This small part passes the torque of a gearmotor to the acetal track pulley of a pool robot. The pulley has its own outer bearing and must be able to slide on and off.

- Shaft: 8 mm, stainless steel, with one flat 3.0 mm from the axis, 12 mm long, ending at the shaft's end.
- Pulley: a boss 21 mm outside, whose opening will be moulded to the outline you choose. It needs walls of at least 2 mm.
- Room along the shaft: 13 mm from its end back to the robot's side wall.
- End float between shaft and pulley: 1.2 mm.
- Torque: 2.5 N·m running, 6 N·m at stall, both ways.
- Immersed in chlorinated or salt water.
- 60,000 a year.

At 6 N·m the shaft's flat presses on half its width, about 2.6 mm, at a mean lever of 1.8 mm. Over 11 mm of length that is some 115 MPa. Acetal yields near 65 MPa, so the pulley can't sit on the flat itself.

A stainless hub takes the flat and offers the plastic a hexagon, 14 mm across flats. Six faces share the torque, and the pressure on the acetal falls to about 8 MPa. The corners measure 16.2 mm, which leaves the boss its 2 mm walls.

Every surface but the ends runs along the bore, so 316L powder can be pressed and sintered to shape without machining. Such steel stays porous, though, and in chlorides its pores rust as crevices do. The hubs must be sealed with resin after sintering, and a long soak in salt water must show that this is enough. The hub is 12 mm long, as is the flat. Its bore is 0.15 mm wider than the shaft, for an easy fit.

Both ends have lead-ins with a 0.2 mm land, so that the punches have no feather edges. With 0.15 mm of play the hub turns some 3° before it meets the shaft's flat, so at first only the flat's edge bears, at several times the mean pressure. It will bed in; a stall test must show how far.

The part in FreeCAD (millimetres):

```python
"""Drive hub. Takes the torque from the shaft's flat, which would crush acetal, and spreads it over a hexagon."""

import FreeCAD as App
import Part
from FreeCAD import Vector
from math import cos, radians, sin, sqrt

SHAFT_D = 8


def polar(r, angle):
    return r * cos(radians(angle)), r * sin(radians(angle))


def hexagon(across_flats, z):
    points = [Vector(*polar(across_flats / sqrt(3), 60 * k), z) for k in range(6)]
    return Part.makePolygon(points + points[:1])


def flatted(d, flat, z0, z1):
    """A shaft or bore with one flat, which faces +x."""
    shaft = Part.makeCylinder(d / 2, z1 - z0, Vector(0, 0, z0))
    return shaft.common(Part.makeBox(flat + d / 2, 2 * d, z1 - z0, Vector(-d, -d, z0)))


SHAFT_FLAT = 7
HUB_AF, HUB_L, HUB_BORE, HUB_EDGE = 14, 12, (SHAFT_D + 0.15, SHAFT_FLAT + 0.15), 0.4

hub = Part.Face(hexagon(HUB_AF, HUB_EDGE)).extrude(Vector(0, 0, HUB_L - 2 * HUB_EDGE))
for land, end in ((HUB_EDGE, 0), (HUB_L - HUB_EDGE, HUB_L)):  # lead-ins, each with a land for the punch
    land_af = HUB_AF - 2 * 0.2
    hub = hub.fuse(Part.makeLoft([hexagon(land_af, land), hexagon(land_af - 2 * HUB_EDGE, end)], True, True))
    r = HUB_BORE[0] / 2 + 0.2
    hub = hub.cut(Part.makeCone(r, r + HUB_EDGE, HUB_EDGE, Vector(0, 0, land), Vector(0, 0, end - land)))
hub = hub.cut(flatted(*HUB_BORE, 0, HUB_L))

result = hub
Part.show(result)
```
